Inside an underwater grabber, a motor's M6 × 1 steel screw has to push and pull a rod. The nut between them is to be designed. Positions count back from the housing's mouth.

- The nut's front face is at 15 mm with the jaws shut and at 8 mm with them open, where it stops against a shoulder.
- The screw's tip stays at 24 mm. A wall stands at 40 mm. Two screw heads stand 3 mm out of it toward the nut, one on each side of the axis, with 11.5 mm between them.
- The rod's neck, 4.96 mm across, enters the front by 8 mm. It has a 2 mm cross hole, 4 mm from the nut's face, for a 2 × 10 mm pin.
- The nut runs into an 11.5 mm pocket. The rod keeps it from turning.
- Force up to 600 N either way, when the motor's clutch slips at 0.3 N m.
- Dry, greased once, thousands of strokes. 60 a year.

Steel on bronze with grease runs without seizing, so the nut is phosphor bronze, turned to 10.5 mm to enter the pocket with 0.5 mm all round.

It is 24 mm long, which ends 1 mm short of the wall with the jaws shut. Its end then lies 2 mm deep between the two screw heads, 0.5 mm clear of each. The thread comes from behind and runs 0.5 mm into the rod's socket. It engages the screw over 15 mm when shut, and still over 8 mm at the open stop.

An M6 thread's tapping drill is 5 mm, which is also the rod's fit. One bore therefore serves both and keeps them in line.

The 2 mm pin carries the force both ways, in double shear: 600 / (2 × 3.14) = 96 MPa. It bears on 2.5 mm of bronze on each side. Its hole is reamed slightly tight, so the pin stays put. The front edge is chamfered 0.3 mm.

The part in FreeCAD (millimetres):

```python
"""Drive nut. Bronze, and greased; pinned on the rod's neck. Its face stops on the shoulder when the jaws are open.

z runs forward from the housing's mouth (z = 0), so places behind the mouth are negative.
"""

import FreeCAD as App
import Part
from FreeCAD import Vector

PITCH = {3: 0.5, 4: 0.7, 5: 0.8, 6: 1, 8: 1.25, 10: 1.5}
LEAD_SCREW, NUT_D, NUT_L, NUT_SOCKET, NUT_PIN, NUT_STOP_Z = 6, 10.5, 24, 8, (2, 10), -8
ROD_NECK_D = 5
ROD_TRAVEL = 7


def boss(d, z0, z1):
    return Part.makeCylinder(d / 2, z1 - z0, Vector(0, 0, z0))


NUT_Z = NUT_STOP_Z - ROD_TRAVEL  # the nut's face, with the jaws shut
NUT_PIN_Z = NUT_Z - NUT_SOCKET / 2
LEAD_TIP_Z = NUT_Z - NUT_SOCKET - 1
NUT_THREAD_Z = LEAD_TIP_Z + 1.5 * PITCH[LEAD_SCREW]

nut = boss(NUT_D, NUT_Z - NUT_L, NUT_Z)
nut = nut.makeChamfer(0.3, [e for e in nut.Edges if e.CenterOfMass.z > NUT_Z - 0.01])
nut = nut.cut(boss(ROD_NECK_D, NUT_Z - NUT_L, NUT_Z))
nut = nut.cut(boss(LEAD_SCREW, NUT_Z - NUT_L, NUT_THREAD_Z))
nut = nut.cut(Part.makeCylinder(NUT_PIN[0] / 2, 2 * NUT_D, Vector(0, NUT_D, NUT_PIN_Z), Vector(0, -1, 0)))

result = nut.removeSplitter()
Part.show(result)
```
